Job: close each end of a welded outfeed table on a tube laser, and join the table to the machine's bed at one end. Measure from the table's centre line and the floor.

- Rails end on it: 100 mm square at ±438 mm, centred 545 mm high on the near side and 786 mm on the far side; and 80 x 100 mm ones at ±310 mm, from 200 to 300 mm high.
- The deck passes over it at the free end, and stops at its inner face at the bed end. The deck's underside is at 595 mm, rises at 19 degrees between −355 and +345 mm, and ends at 836 mm.
- The bed has 13.5 mm holes at ±310 mm, 400 and 540 mm high.
- At the free end a sheet panel needs M6 threads at (±440, 260), (−440, 460) and (440, 700).
- A 10 mm hose and a 6 mm cable pass at 215 mm, between 310 and 342 mm high.
- At the bed end it also forms one wall of a scrap hopper that reaches down to 200 mm.
- The table has its own feet; allow 2 kN across the joint.
- 120 a year.

One plate can serve both ends if it carries both sets of holes. The few that stay unused cost seconds on the laser, and a second part number would cost more. It is 10 mm S235, 976 mm wide, laser cut, drilled and tapped, then welded across the rail ends.

The lower edge is at 200 mm, level with the bottom rails and the hopper's mouth. The upper edge follows the deck 3.6 mm below its top face, so the 3 mm sheet rests on the top rails and not on the plate.

Four 13.5 mm holes match the bed's and let M12 bolts shift a little while both frames are levelled. Four bolts share 2 kN, 500 N each, which friction carries easily. The 10 mm thickness gives the M6 threads ten turns, so the panel needs no nuts behind it. A 60 mm hole at (215, 320) passes the hose and the cable with room for their ends.

The model, in CadQuery:

```python
"""Outfeed end plate."""

import math
import cadquery as cq

CLEAR = {3: 3.4, 4: 4.5, 5: 5.5, 6: 6.6, 8: 9, 10: 11, 12: 13.5, 16: 17.5}
DECK_T = 3
END_T = 10
JOINT_BOLTS = [(y, z) for y in (-310, 310) for z in (400, 540)]
OUT_HALF = 488
OUT_LOW = 598
OUT_KNEES = (-355, 345)
OUT_SLOPE = 19
OUT_END_SCREWS = [(-440, 260), (440, 260), (-440, 460), (440, 700)]
HOPPER_LOW = 200


def slope(y, rise=0):
    """The height of the outfeed deck's upper face."""
    return OUT_LOW + rise + (min(max(y, OUT_KNEES[0]), OUT_KNEES[1]) - OUT_KNEES[0]) * math.tan(math.radians(OUT_SLOPE))


def ridge(half, rise):
    """The deck's line from the far side to the near one."""
    return [(y, slope(y, rise)) for y in (half, *OUT_KNEES[::-1], -half)]


def make_outfeed_end_plate():
    return (
        cq.Workplane("YZ")
        .polyline([(-OUT_HALF, HOPPER_LOW), (OUT_HALF, HOPPER_LOW), *ridge(OUT_HALF, -DECK_T - 0.6)])
        .close()
        .pushPoints(JOINT_BOLTS)
        .circle(CLEAR[12] / 2)
        .pushPoints(OUT_END_SCREWS)
        .circle(6 / 2)
        .pushPoints([(215, 320)])
        .circle(60 / 2)  # the hose and the cable
        .extrude(END_T)
    )


result = make_outfeed_end_plate()
```
